Behind the scrubbing roller of a cleaning robot, a wiping lip gathers water for the suction. Heights are from the lip's wiping edge, x from mid length.
- The squeegee body is 440 long and its rim lies at height 16. Its track has a ledge 1.5 proud with its top at 19.2, and a rib at 24.5.
- A fixed strip covers the track from height 16 up, 2.5 outside the ledge.
- Staff pull the lip out to the left and push a new one in, without tools.
- On the right a frame wall stands at x -221. On the left a removable plate at x 224, with its lower edge at height 14, must keep the lip in; before it, from x 221, a frame leg ends at height 25, and the squeegee rises by 7.
- The front lip's inner face is 17 from this one's. The ends between them must be closed.
- Floor force about 7.5 N; detergent, grit and oily dirt.
- 2,000 a year for new machines.

Wiping a wet floor with oily dirt on it calls for NBR. I press the lip in a shut mould, on its flat outer face, with all features on the other side.

The blade is 2 mm thick and has 0.5 mm of play between ledge and strip, so it slides by hand. A bead 4.8 mm high and 1.4 mm proud hangs on the ledge. The leading end is bevelled by 1.5 mm over 5 mm to find the track. Below the strip 16 mm hang free and can bend back on the floor. The edge is plain, without notches, because this lip must leave the floor dry.

A low tail at the left reaches x 223.8, 0.2 mm short of the plate that keeps the lip in. It is 17.5 mm high, so it still passes under the frame's leg with the squeegee risen by 7.

Two flaps, 16.7 mm long, close the ends up to 0.3 mm from the front lip.

The part in CadQuery (millimetres):

```python
"""Squeegee rear lip. x runs to the left from mid length, y runs up with the wiping edge at y = 11, and z runs inward from the flat outer face."""

import cadquery as cq

SIDES = (1, -1)
ROLLER_L = 440
FRAME_X = 224
FRAME_T = 3
SQUEEGEE_W = 14
SQUEEGEE_Z = (27, 46, 78)
SQUEEGEE_FLOAT = 7
BLADE_Z = (11, 35)
BLADE_T = 2
BEAD = (4.8, 1.5)
BLADE_FACE = SQUEEGEE_W / 2 + BEAD[1] + BLADE_T
TRACK_LEAD = (5, 1.5)

BAR_REACH = FRAME_X - FRAME_T

(z0, z1), half, end, tail = BLADE_Z, ROLLER_L / 2, BAR_REACH - 0.2, (FRAME_X - 0.2, BLADE_Z[1] - SQUEEGEE_FLOAT + 0.5)  # the tail passes under the frame's leg to the end plate
(run, drop), foot = TRACK_LEAD, z1 - BEAD[0]
corners = [(-end, z0), (tail[0], z0), tail, (end, tail[1]), (end, z1), (run - end, z1), (-end, z1 - drop)]
nose = [(half - 2 * run, foot), (half - run, foot + drop), (half - run, z1)]

lip = cq.Workplane("XY").polyline(corners).close().extrude(BLADE_T)

bead = (
    cq.Workplane("XY")
    .workplane(offset=BLADE_T)
    .polyline(nose + [(-x, z) for x, z in nose[::-1]])
    .close()
    .extrude(BEAD[1] - 0.1, taper=2)
)

# flaps close the ends of the channel
flap_t = BLADE_T + 0.3
flap_top = SQUEEGEE_Z[0] - 0.3
flaps = (
    cq.Workplane("XY")
    .workplane(offset=BLADE_T)
    .pushPoints([(s * (half - flap_t / 2), (z0 + flap_top) / 2) for s in SIDES])
    .rect(flap_t, flap_top - z0)
    .extrude(2 * BLADE_FACE - BLADE_T - 0.3 - BLADE_T, taper=1)
)

result = lip.union(bead).union(flaps)
```
